- Each section of a robot's arm is a bending servo and a twisting servo in line. Two of these parts, front and back, join them.
- Datum: the bending axis; distances run toward the twisting servo, which is down the upper arm and up the forearm.
- Bending servo: 34.6 mm wide, ends at 26.5 mm. M2.5 threads 13.5 mm left and right at 22.5 mm. One face has a collar 23 mm across round the axis. The other has two plug sockets, 8 x 5 mm, 5 mm left and right at 23 mm.
- Twisting servo: from 50.5 to 91 mm, flush with the other on both faces. M2.5 threads on the centre line at 58.5 and 83 mm. Both servos' leads enter at the ends that face each other.
- A swinging yoke passes 3.8 mm above the face.
- Up to 4.7 N m in any direction.
- 16 a year.

Both servos are flush front and back, so a flat strip on each face joins them without a fold. One pattern serves both faces: laser-cut 5052, 34.6 mm wide like the servos.

Thickness is limited by the yoke passing 3.8 mm above. A 1.5 mm sheet with 1.4 mm screw heads takes 2.9 mm.

The plate starts 17.5 mm from the axis, clear of the 23 mm collar, and ends at 90 mm, 1 mm short of the twisting servo's face. A 19 x 7 mm window opens onto both plug sockets. A second one, 17 x 13 mm, opens into the gap between the servos and lets their leads in. There is also a 17 x 2.5 mm slit between them.

The weakest section runs through the socket window and the two screws beside it. With the torque shared by two plates, bending in their own plane gives about 15 MPa there.

The part in OpenSCAD (millimetres):

```openscad
// Arm plate.

$fn = 96;

THIN = 1.5;
FREE25 = 2.8;
SERVO_W = 34.6;
CASE_X = 13.5;
CASE_FAR = -22.5;
FAR_HOLES = [[-CASE_X, CASE_FAR], [CASE_X, CASE_FAR]];
END_HOLES = [-8, -32.5];    // in both end faces
// two keyed bus sockets in the back, each with a notch to the far end for its lead
SOCKET_X = 5;
SOCKET_Y = 23;
SOCKET = [8, 5, 5];
HORN_TOP = 5;
CHEEK_START = 17.5;
ARM_L = 96;                 // a bending axis to the face of the twisting horn
ARM_SLIT = 37.5;
ARM_WINDOW = 48;

ARM_PLATE_SCREWS = concat(FAR_HOLES, [for (z = END_HOLES) [0, HORN_TOP - ARM_L - z]]);

end = ARM_L - HORN_TOP - 1;

module holes(d, spots) {
    for (spot = spots)
        translate(spot)
            circle(d = d);
}

module window(w, h, radius, y = 0) {
    translate([0, y])
        offset(r = radius)
            square([w - 2 * radius, h - 2 * radius], center = true);
}

// The way to a servo's two sockets.
module plug_window(y) {
    window(2 * SOCKET_X + SOCKET[0] + 1, SOCKET[1] + 2, 1, y);
}

linear_extrude(THIN)
    difference() {
        window(SERVO_W, end - CHEEK_START, 2, -(end + CHEEK_START) / 2);
        holes(FREE25, ARM_PLATE_SCREWS);
        plug_window(-SOCKET_Y);
        window(17, 2.5, 1, -ARM_SLIT);
        window(17, 13, 3, -ARM_WINDOW);  // the leads' way in
    }
```
